The upper hinge of our imaging cabinet's door is held by two M4 studs that pass through a front plate only 1.21 mm thick. This part backs that plate from inside the dark chamber, so that the door doesn't sag.

Datum is the doorway's lower left corner, seen from the front. The studs are 24.5 mm to the left, 144 and 157 mm up. The chamber's side wall is 72 mm to the left. A steel rail that backs the lower hinge crosses below, with its top 1.2 mm above the datum. The doorway is 332 mm high, and nothing may stand into it.

The door weighs 2.8 kg, with its centre 176 mm from the hinge axis, and its hinges are 170 mm apart. The hinge axis is 44 mm in front of the plate. The gap round the door is 2 mm and is set at the studs during assembly. Stray reflections spoil the pictures. Build rate: 1,500 a year.

The door's weight pulls sideways on the upper hinge with 28 N x 176/170 = 29 N, and it does so 44 mm in front of the thin sheet, so it twists the sheet locally. A backing plate has to stiffen the whole strip beside the doorway.

It is a flat rectangle, 68 x 193 mm, laser cut from 2.66 mm DC01 and spot welded to the front plate. Alone it is (2.66/1.21)³ = 10.6 times as stiff as the sheet it backs. It fills the strip's width, 2 mm short of both the doorway and the side wall. It starts 2.8 mm above the lower rail and ends 40 mm above the top stud, so the strip between the hinges is stiffened too.

Two 5.5 mm holes give the 4 mm studs 0.75 mm each way for setting the door's gap. The corners have 3 mm radii. Black powder coat keeps reflections down.

The part in build123d (millimetres):

```python
"""Jamb plate, drawn in place in the cabinet: x to the right seen from the front, y back into the chamber, z up.

The brief's datum, the doorway's lower left corner, is at x = -124, z = 293; y = 0 is the front plate's front face.
PLACES must also hold "Hinge washer", which isn't listed here: the upper hinge's stud axes, along y at x = -148.5, z = 437 and 450.
"""

from build123d import *

CUT = Mode.SUBTRACT
T = 1.21
THICK = 2.66
DOORWAY = (-124, 140, 293, 625)
HINGE_Z = (295, 465)
SILL = (194, 26, 38)


def box(x0, x1, y0, y1, r=0):
    return [(x0, y0, r), (x1, y0, r), (x1, y1, r), (x0, y1, r)]


def outline(points, grow=0):
    """A face through corners (x, y, radius); a point without a radius is the middle of an arc."""
    if sum(p[0] * q[1] - p[1] * q[0] for p, q in zip(points, points[1:] + points[:1])) < 0:
        points = points[:1] + points[:0:-1]
    ring = points + points[:1]
    wire = Wire([Edge.make_line(p[:2], q[:2]) if len(q) == 3 else Edge.make_three_point_arc(p[:2], q, ring[k + 2][:2])
                 for k, (p, q) in enumerate(zip(ring, ring[1:])) if len(p) == 3])
    face = Face(wire.offset_2d(grow, Kind.INTERSECTION) if grow else wire)
    for x, y, r in (p for p in points if len(p) == 3 and p[2]):
        face = face.fillet_2d(r + grow, [face.vertices().sort_by_distance((x, y, 0))[0]])
    return face


def slab(points, z0, z1, plane=Plane.XY, grow=0):
    return Solid.extrude(plane.offset(z0) * outline(points, grow), plane.z_dir * (z1 - z0))


def holes(places, d, long=16):
    return [p * Solid.make_cylinder(d / 2, long, Plane.XY.offset(-long / 2)) for p in places]


def sheet(parts, *cuts):
    """One blank: its panels and flanges, less the openings and holes."""
    with BuildPart() as part:
        add(parts)
        for cut in cuts:
            add(cut, mode=CUT)
    return part.part


def clear(*names, d=4.5):
    return holes([p for name in names for p in PLACES[name]], d, 14)


def hinge_holes():
    return clear("Hinge washer", d=5.5)  # wide, so that the door's gaps can be set


P = PLACES = {name: [Pos()] for name in ("Plinth", "Socket panel", "Deck", "Front plate", "Right wall", "Left wall", "Roof", "Back plate", "Slider guide", "Mast", "Camera arm",
                                         "Camera channel", "Door plate", "Tray", "Drawer plate", "Cover", "Reflector", "UV glass", "Glass frame", "Glass pad", "Glass joint",
                                         "Sill rail", "Jamb plate", "Stay", "Stay bracket", "Front bead", "Rear bead", "Floor bead")}

result = sheet(slab(box(-SILL[0], DOORWAY[0] - 2, HINGE_Z[0] + 2, HINGE_Z[1] + 25, 3), -T - THICK, -T, Plane.XZ), hinge_holes())
```
